- Base of a 0.94 kg indoor robot; 10,000 a year.
- Datum: floor, robot's middle; x across, y back, z up, mm.
- Hip column stands on the rim, z 27, outline 109 × 118; 2.6 screws from below at (±27, ±45).
- Gearbox feet: z 15, x ±41.7, y −3.5 and 35.5. Cases (radius 15 about y 16, z 18; x 32.6 to 50.8) hang lower.
- Rollers 15 × 17, pins 3 × 30: front y −43, z 7.5; rear y 48, z 8, rising 3 against springs 3.4 × 12.5 at x ±12.
- Four AA cells, pitch 14.8, z 15.4; contact backs at y ±29.4; 8 N per cell. Door below, M2.5 screw at y 35.
- Edge-sensor boards 56.6 × 8.6: (±41.5, −50.7), (±41.5, 49.5), turned 21°, underside z 19. Their lamps and sensors hang to z 10.6 in 4 mm sleeves, 18.8 and 24 each side of the board's middle.
- Circuit board: underside z 31.5, screws (±23.5, −25). Its 3 mm thermistor hangs to z 6.3 at (23, −35.7).
- Fuse 8.9 × 13.2 × 3, lying over the battery bay: middle (−18, 17.2), z 30.7.
- Floor clearance 5; wheels from x ±55.5, their 7 mm hubs from ±52.1.
- Hollow boots cover the wheels and the edge-sensor boards; cranks of 5 on the wheels carry them round, and their soles, at z 10.5, rise and dip 5 at the axle and 7 at the toes.

Nearly everything in the base is located from this piece, so no stack of brackets adds error. ABS with 2 mm walls is stiff enough for 0.94 kg and takes tapping screws.

The tool opens vertically. The lower half forms the battery bay, screw wells, pin slots and spring pockets; the upper half forms the bosses. Cells, rollers and contacts therefore all go in from below.

The floor lies at z 6. The gear cases reach down to z 3, so each passes through a window 24 mm long. The front pin's slot is close-fitting. The rear one leaves 3 mm above the resting pin and has 0.1 mm of play a side, so the pin can slide.

The cells press 4 × 8 = 32 N on each end wall of the bay. These walls are about 2 mm thick and are closed by the bay's roof and sides.

The corners are cut back to ledges at z 10.5. From each a boss and a rib rise to z 19 and carry the board. The M2.5 door screw gets a brass insert, because it is undone at every charge.

The part in CadQuery (millimetres):

```python
"""Chassis."""

import math
import cadquery as cq

LEFT, RIGHT = 1, -1
TOE, HEEL = -1, 1  # the ends of the base, along y
WALL, THIN, RIB = 2.0, 1.6, 1.2
DRAFT, RIB_DRAFT = 1.0, 0.6
PLAY = 0.1  # a side, between mouldings that are fixed to each other
BOSS_D, PILOT_D, CLEAR_D = 5.5, 2.1, 2.9  # for 2.6 mm tapping screws
WELL_D, WELL_BORE, WELL_FLOOR = 8.6, 5.6, 2.0
SCREW_L = 8
PIN_ROOM = 0.35  # at each end of a seat: ISO 2338 pins are up to 0.5 longer than their size
TAB_D = 7
BOARD_T = 1.6
WIRE_D = 1
HIP = [(20, 54.6, 61, 61, 3.2), (33, 54.6, 56.5, 56.5, 3.3), (46, 54.5, 49.5, 49.5, 3.8), (59, 54.4, 42.5, 42.5, 4), (72, 51.2, 38.2, 38.2, 4), (85, 49.2, 37.4, 37.4, 4), (100, 48.8, 37.2, 37.2, 4), (115, 48.2, 37, 37, 4), (130, 47.4, 36.6, 36.6, 4), (146, 46.5, 36, 36, 4)]
SEAT_FULLNESS = [4.4, 4.7, 5.3, 5.2, 4.6, 4.1, 4, 4, 4, 4]  # the back is squarer where it holds the gearboxes
HIP_BOTTOM = 27
CHASSIS_SCREWS = [(x, y) for x in (-27, 27) for y in (-45, 45)]
FLOOR_H, CHASSIS_HALF_W, CHASSIS_HALF_L = 6, 54.6, 59
AXLE_Y = 16  # 15 behind the centre of mass, so that the nose stays down on a slope of 6 degrees
WHEEL_D = 36
AXLE_H = WHEEL_D / 2
CASE_IN = 34.8
CASE_OUT = 48.6
CASE_END = 2.2
FOOT_H, FOOT_OUT = 15, 19.5
ROLLER_Y, ROLLER_D, ROLLER_W, ROLLER_PIN_D, ROLLER_PIN_L, ROLLER_LIFT = {TOE: -43, HEEL: 48}, 15, 17, 3, 30, 0.5
ROLLER_SCREW_X, ROLLER_SCREW_OFF, ROLLER_FLANGE_D, ROLLER_BOSS_TOP = 14, 4.5, 10, 16.4
ROLLER_TRAVEL = 3  # the rear roller gives way, so that the tyres stay down on a 3 mm door strip; it meets its stop before a heel or the tail can touch
ROLLER_SPRING_X = 12
ROLLER_SPRING_OD = 3.4
ROLLER_SPRING_L = 12.5
FLOOR_BOARD_H = 31.5
FLOOR_POST_X = 23.5
FLOOR_POST_Y = -25
DROP_X, DROP_Y, DROP_TURN = 41.5, {TOE: -50.7, HEEL: 49.5}, 21  # a drop board lies across each corner of the chassis, under the boots
DROP_BOARD_W = 8.6
DROP_BOARD_H = 19
DROP_SENSOR_X = 24
DROP_LAMP_X = 18.8
SLEEVE_D = 4
DROP_PADS = (-7.7, -4.5, 4.5, 7.7)
DROP_NOTCH_H = 21.5
LEDGE_H, LEDGE_W, LEDGE_ROOM, LEDGE_RIB_X = 10.5, 9, 0.3, 14  # the ledge that carries it, level with the soles
AIR_PROBE, AIR_VENT_D = (23, -35.7), 5  # the thermistor hangs in a vent, below all that is warm
CELL_L = 50.3
CELL_PITCH = 14.8
CELL_H = 15.4
STRIP_T = 0.3
LEAF_REACH = 4.25
PLATE_LOW, PLATE_TALL, PLATE_W, TAG_W, TAG_L = 10.6, 12.2, 11, 3.2, 8.5
TAG_HOLE_D = 1
TAG_HOLE_AT = 1.6
FUSE_PITCH = 5.1
FUSE_W = 8.9
FUSE_T = 3
SADDLE_Y = (14, 20.5)
BAY_W, BAY_TOP = 4 * CELL_PITCH, CELL_H + 7.5
BAY_L = CELL_L + 2 * LEAF_REACH
DOOR_T, DOOR_LAP, DOOR_TAB_W, DOOR_SCREW_Y = 1.8, 0.9, 6, 35
INSERT_D = 3.5
INSERT_L = 5


def tan(degrees):
    return math.tan(math.radians(degrees))


def polar(radius, degrees):
    return radius * math.cos(math.radians(degrees)), radius * math.sin(math.radians(degrees))


def several(shapes):
    """Solids that are added or cut together."""
    return cq.Workplane("XY").newObject(list(shapes))


def facing(x, y, z0, z1):
    """A workplane at z0 that looks toward z1."""
    return cq.Workplane(cq.Plane((x, y, z0), (1, 0, 0), (0, 0, z1 - z0)))


def post(x, y, d, z0, z1, draft=0.0):
    """A round post of diameter d at z0 that narrows toward z1 by the draft; a negative draft widens it."""
    length = abs(z1 - z0)
    start, way = cq.Vector(x, y, z0), cq.Vector(0, 0, 1 if z1 > z0 else -1)
    if draft:
        return cq.Solid.makeCone(d / 2, d / 2 - length * tan(draft), length, start, way)
    return cq.Solid.makeCylinder(d / 2, length, start, way)


def slab(x0, x1, y0, y1, z0, z1, draft=0.0):
    """A block of that plan at z0, drafted like a post."""
    grow = max(-abs(z1 - z0) * tan(draft), 0)
    start, end = (z1, z0) if draft < 0 else (z0, z1)
    return (
        facing((x0 + x1) / 2, (y0 + y1) / 2, start, end)
        .rect(abs(x1 - x0) + 2 * grow, abs(y1 - y0) + 2 * grow)
        .extrude(abs(z1 - z0), taper=abs(draft))
        .val()
    )


def pilot(x, y, z0, z1):
    """The tapered hole for a tapping screw that enters at z0."""
    return post(x, y, PILOT_D + 0.1, z0, z1, RIB_DRAFT)


def tier(rows, wall=0.0, count=16):
    """Half a column on the +y side, lofted through rows (height, reach, right, left, fullness). With a wall it is the room inside."""
    rings, past = [], 0.5
    for k, (height, *sizes, fullness) in enumerate(rows):
        below, above = rows[max(k - 1, 0)], rows[min(k + 1, len(rows) - 1)]
        reach, right, left = [size - wall * math.hypot(1, (above[i] - below[i]) / (above[0] - below[0])) for i, size in enumerate(sizes, 1)]
        points = []
        for step in range(count + 1):
            across, out = polar(1, 180 * step / count)
            size = (abs(across) ** fullness + abs(out) ** fullness) ** (-1 / fullness)
            points.append(cq.Vector(across * size * (right if across > 0 else left), out * size * (reach + past) - past, height))
        ways = [cq.Vector(0, way * reach * math.pi / count, 0) for way in (1, -1)]
        curve = cq.Edge.makeSpline(points, tangents=ways, parameters=list(range(count + 1)), scale=False)
        rings.append(cq.Wire.assembleEdges([curve, cq.Edge.makeLine(points[-1], points[0])]))
    half_space = cq.Workplane("XY").box(200, 200, 200, centered=(True, False, True))
    return cq.Workplane(obj=cq.Solid.makeLoft(rings)).intersect(half_space)


BAY_END = BAY_L / 2
CELL_X = [(k - 1.5) * CELL_PITCH for k in range(4)]
BRIDGES = [(-CELL_PITCH, -1), (0, 1), (CELL_PITCH, -1)]  # x, end of the bay
TERMINALS = [(CELL_X[0], 1), (CELL_X[3], 1)]
ROLLER_H = ROLLER_D / 2
ROLLER_SPRING_AT = ROLLER_H + ROLLER_LIFT + ROLLER_PIN_D / 2
FOOT_X = (CASE_IN + CASE_OUT) / 2
TAG_HOLE_H = PLATE_LOW + PLATE_TALL + TAG_L - TAG_HOLE_AT
FUSE_X, FUSE_H = CELL_X[0] + TAG_W / 2, TAG_HOLE_H + TAG_HOLE_D
FLOOR_POSTS = [(s * FLOOR_POST_X, FLOOR_POST_Y) for s in (LEFT, RIGHT)]
CORNERS = [(s, end) for end in (TOE, HEEL) for s in (LEFT, RIGHT)]
DROP_SENSORS, DROP_LAMPS = ([(-x, 0), (x, 0)] for x in (DROP_SENSOR_X, DROP_LAMP_X))


def chassis_body(wall):
    _, half_w, _, _, fullness = HIP[0]
    toe, heel = (tier([(FLOOR_H + wall, CHASSIS_HALF_L - 0.6, half_w - 0.5, half_w - 0.5, n), (HIP_BOTTOM + wall, CHASSIS_HALF_L, half_w, half_w, n)], wall) for n in (fullness, SEAT_FULLNESS[0]))
    return heel.union(toe.mirror("XZ"))


def at_corner(side, end):
    """On the floor under a drop board's screw: x runs along the board and y into the chassis."""
    return cq.Location(cq.Vector(side * DROP_X, DROP_Y[end], 0), cq.Vector(0, 0, 1), 90 + 90 * end - side * end * DROP_TURN)


def corner_room(grow, z0, z1):
    """What a corner of the chassis gives up to a drop board; it widens from z0 toward z1."""
    radius = DROP_BOARD_W / 2 + LEDGE_ROOM + grow + abs(z1 - z0) * tan(RIB_DRAFT)
    plan = cq.Sketch().rect(2 * (DROP_SENSOR_X + radius), 4 * radius).vertices().fillet(radius)
    return facing(0, -radius, z1, z0).placeSketch(plan).extrude(abs(z1 - z0), taper=RIB_DRAFT).val()


def drop_ledge():
    """Four holes locate the sleeves of lamps and sensors; the board lies on the boss and its rib."""
    return (
        facing(0, 0, LEDGE_H + WALL, LEDGE_H)
        .slot2D(2 * DROP_SENSOR_X + LEDGE_W, LEDGE_W)
        .extrude(WALL, taper=DRAFT)
        .union(post(0, 0, BOSS_D, DROP_BOARD_H, LEDGE_H + 1, -DRAFT))
        .union(slab(-LEDGE_RIB_X, LEDGE_RIB_X, -RIB / 2, RIB / 2, DROP_BOARD_H, LEDGE_H + 1, -RIB_DRAFT))
        .val()
    )


def lead_notch():
    half = DROP_PADS[-1] + WIRE_D
    return slab(-half, half, 0, DROP_BOARD_W, DROP_NOTCH_H, HIP_BOTTOM + 1, -3 * DRAFT)


def door_plan(grow, z0, z1):
    return (
        cq.Workplane("XY", origin=(0, 0, z0))
        .rect(BAY_W + 2 * (DOOR_LAP + grow), BAY_L + 2 * (DOOR_LAP + grow))
        .extrude(z1 - z0)
        .edges("|Z")
        .fillet(0.8 + grow)
        .pushPoints([(0, DOOR_SCREW_Y - 3)])
        .slot2D(6 + TAB_D + 2 * grow, TAB_D + 2 * grow, 90)
        .extrude(z1 - z0)
    )


top, half_w = FLOOR_H + WALL, BAY_W / 2
corners = [at_corner(*place) for place in CORNERS]
room = chassis_body(WALL).cut(several(corner_room(WALL, HIP_BOTTOM + WALL + 1, FLOOR_H).moved(place) for place in corners))

chassis = (
    chassis_body(0)
    .cut(room)
    .cut(several(cut.moved(place) for place in corners for cut in (corner_room(0, LEDGE_H, FLOOR_H - 1), corner_room(0, LEDGE_H + WALL, HIP_BOTTOM + 1), lead_notch())))
    .union(several(drop_ledge().moved(place) for place in corners))
    .cut(several(post(x, y, SLEEVE_D + 2 * PLAY, LEDGE_H - 1, LEDGE_H + WALL + 1).moved(place) for place in corners for x, y in DROP_SENSORS + DROP_LAMPS))
    .cut(several(pilot(0, 0, DROP_BOARD_H + 0.5, DROP_BOARD_H + BOARD_T - SCREW_L - 0.7).moved(place) for place in corners))
    .union(slab(-half_w - 2.2, half_w + 2.2, -BAY_END - 2.2, BAY_END + 2.2, top - 1, BAY_TOP + THIN, DRAFT))  # battery bay
    .union(slab(-half_w - 2.4, half_w + 2.4, -BAY_END - 2.6, BAY_END + 2.6, top - 1, top + 1.2))
    .union(several(post(x, y, WELL_D, HIP_BOTTOM, top - 1, -RIB_DRAFT) for x, y in CHASSIS_SCREWS))
    .union(several(post(s * FOOT_X, AXLE_Y + way * FOOT_OUT, BOSS_D, FOOT_H, top - 1, -DRAFT) for s in (LEFT, RIGHT) for way in (1, -1)))
    .union(post(0, DOOR_SCREW_Y, 2 * INSERT_D, FLOOR_H + SCREW_L + 2.4, top - 1, -DRAFT))
    .union(slab(-RIB, RIB, BAY_END + 1, DOOR_SCREW_Y, FLOOR_H + SCREW_L + 2, top - 1, -DRAFT))
    .union(slab(-TAB_D / 2 - 1.4, TAB_D / 2 + 1.4, BAY_END + 1, DOOR_SCREW_Y + TAB_D / 2 + 1.2, top - 1, top + 1.4))
    .union(several(post(x, y, BOSS_D, FLOOR_BOARD_H, BAY_TOP + 1, -DRAFT) for x, y in FLOOR_POSTS))
    .cut(several(pilot(x, y, FLOOR_BOARD_H + 0.5, BAY_TOP + THIN - 0.2) for x, y in FLOOR_POSTS))
    .cut(post(*AIR_PROBE, AIR_VENT_D, FLOOR_H - 1, top + 0.5))
)

fuse_x = FUSE_X + FUSE_PITCH / 2
for y in SADDLE_Y:  # the fuse lies in two saddles
    saddle = slab(fuse_x - FUSE_W / 2 - THIN, fuse_x + FUSE_W / 2 + THIN, y - RIB / 2, y + RIB / 2, FUSE_H + FUSE_T / 2, BAY_TOP + 1, -RIB_DRAFT)
    fuse = slab(fuse_x - FUSE_W / 2 - PLAY, fuse_x + FUSE_W / 2 + PLAY, y - 2, y + 2, FUSE_H - FUSE_T / 2, FUSE_H + FUSE_T, -RIB_DRAFT)
    chassis = chassis.union(several([saddle.cut(fuse)]))

seat = ROLLER_SPRING_AT + ROLLER_SPRING_L
chassis = chassis.union(several(post(s * ROLLER_SPRING_X, ROLLER_Y[HEEL], ROLLER_SPRING_OD + 2.6, seat + THIN, top - 1, -RIB_DRAFT) for s in (LEFT, RIGHT)))
for end, lift, travel, play in ((TOE, 0, 0, 0.03), (HEEL, ROLLER_LIFT, ROLLER_TRAVEL, PLAY)):  # the rear roller stands just clear of the floor, and its pin slides up against two springs
    y, screw_y, half = ROLLER_Y[end], ROLLER_Y[end] - end * ROLLER_SCREW_OFF, ROLLER_PIN_L / 2 + PIN_ROOM
    draft = -RIB_DRAFT if travel else 0
    chassis = (
        chassis.union(slab(-half - 1.5, half + 1.5, y - 3.1, y + 3.1, top - 1, ROLLER_H + lift + travel + 3.2, DRAFT))
        .union(several(post(s * ROLLER_SCREW_X, screw_y, BOSS_D, ROLLER_BOSS_TOP + lift, top - 1, -DRAFT) for s in (LEFT, RIGHT)))
        .cut(slab(-ROLLER_W / 2 - 0.4, ROLLER_W / 2 + 0.4, y - ROLLER_D / 2 - 0.7, y + ROLLER_D / 2 + 0.7, FLOOR_H - 1, 14 + travel, draft))
        .cut(slab(-half, half, y - ROLLER_PIN_D / 2 - play, y + ROLLER_PIN_D / 2 + play, ROLLER_H + lift + travel + ROLLER_PIN_D / 2, FLOOR_H - 1, draft))
        .cut(several(pilot(s * ROLLER_SCREW_X, screw_y, FLOOR_H - 0.5, FLOOR_H + lift + SCREW_L + 0.8) for s in (LEFT, RIGHT)))
    )
    if travel:
        chassis = chassis.cut(several(post(s * ROLLER_SPRING_X, y, ROLLER_SPRING_OD + 0.2, seat, FLOOR_H - 1, -RIB_DRAFT) for s in (LEFT, RIGHT)))
    if lift:
        chassis = chassis.cut(several(post(s * ROLLER_SCREW_X, screw_y, ROLLER_FLANGE_D + 0.4, FLOOR_H - 1, FLOOR_H + lift) for s in (LEFT, RIGHT)))

slots = [(x, end, (CELL_PITCH + PLATE_W) / 2) for x, end in BRIDGES] + [(x, end, PLATE_W / 2) for x, end in TERMINALS]  # hold the contacts
chassis = (
    chassis.cut(slab(-half_w, half_w, -BAY_END, BAY_END, BAY_TOP, FLOOR_H - 1, -RIB_DRAFT))
    .cut(door_plan(0.15, FLOOR_H - 1, FLOOR_H + DOOR_T))
    .union(several(slab(x - THIN / 2, x + THIN / 2, -CELL_L / 2 + 3, CELL_L / 2 - 3, BAY_TOP - 4.4, BAY_TOP + 0.5, -DRAFT) for x in (-CELL_PITCH, 0, CELL_PITCH)))  # part the cells
    .union(several(slab(x + s * (half - 1.2), x + s * (half + 2), end * (BAY_END - STRIP_T - 1.3), end * (BAY_END + 1), PLATE_LOW + 2, BAY_TOP + 0.5, -RIB_DRAFT) for x, end, half in slots for s in (1, -1)))
    .cut(several(slab(x - half + 0.05, x + half - 0.05, end * (BAY_END - STRIP_T - 0.15), end * BAY_END, BAY_TOP, PLATE_LOW - 1, -RIB_DRAFT) for x, end, half in slots))
    .cut(several(slab(x - TAG_W / 2 - 0.3, x + TAG_W / 2 + 0.3, BAY_END - 1.1, BAY_END, BAY_TOP - 1, BAY_TOP + 3) for x, _ in TERMINALS))
    .cut(several(slab(x - DOOR_TAB_W / 2 - 0.2, x + DOOR_TAB_W / 2 + 0.2, -BAY_END - 2.7, -BAY_END + 1, FLOOR_H - 1, top + 3.2) for x in (-CELL_PITCH, CELL_PITCH)))
    .cut(post(0, DOOR_SCREW_Y, INSERT_D, FLOOR_H, FLOOR_H + DOOR_T + INSERT_L + 1.2))
    .cut(several(post(x, y, WELL_BORE, HIP_BOTTOM - WELL_FLOOR, FLOOR_H - 1, -RIB_DRAFT) for x, y in CHASSIS_SCREWS))
    .cut(several(post(x, y, CLEAR_D, HIP_BOTTOM - 3, HIP_BOTTOM + 1) for x, y in CHASSIS_SCREWS))
)

for s in (LEFT, RIGHT):
    notch = (  # notch for the wheel's hub
        cq.Workplane("YZ", origin=(s * CHASSIS_HALF_W, AXLE_Y, AXLE_H))
        .circle(4.4)
        .extrude(3, both=True)
        .polyline([(-4.4, 0), (4.4, 0), (4.8, 12), (-4.8, 12)])
        .close()
        .extrude(3, both=True)
    )
    chassis = (
        chassis.cut(several(pilot(s * FOOT_X, AXLE_Y + way * FOOT_OUT, FOOT_H + 0.5, top - 0.4) for way in (1, -1)))
        .cut(slab(s * (CASE_IN - CASE_END - 0.3), s * (CASE_OUT + CASE_END + 0.3), AXLE_Y - 12, AXLE_Y + 12, FLOOR_H - 1, top + 3))  # the gear case dips through
        .cut(notch)
    )

result = chassis
```
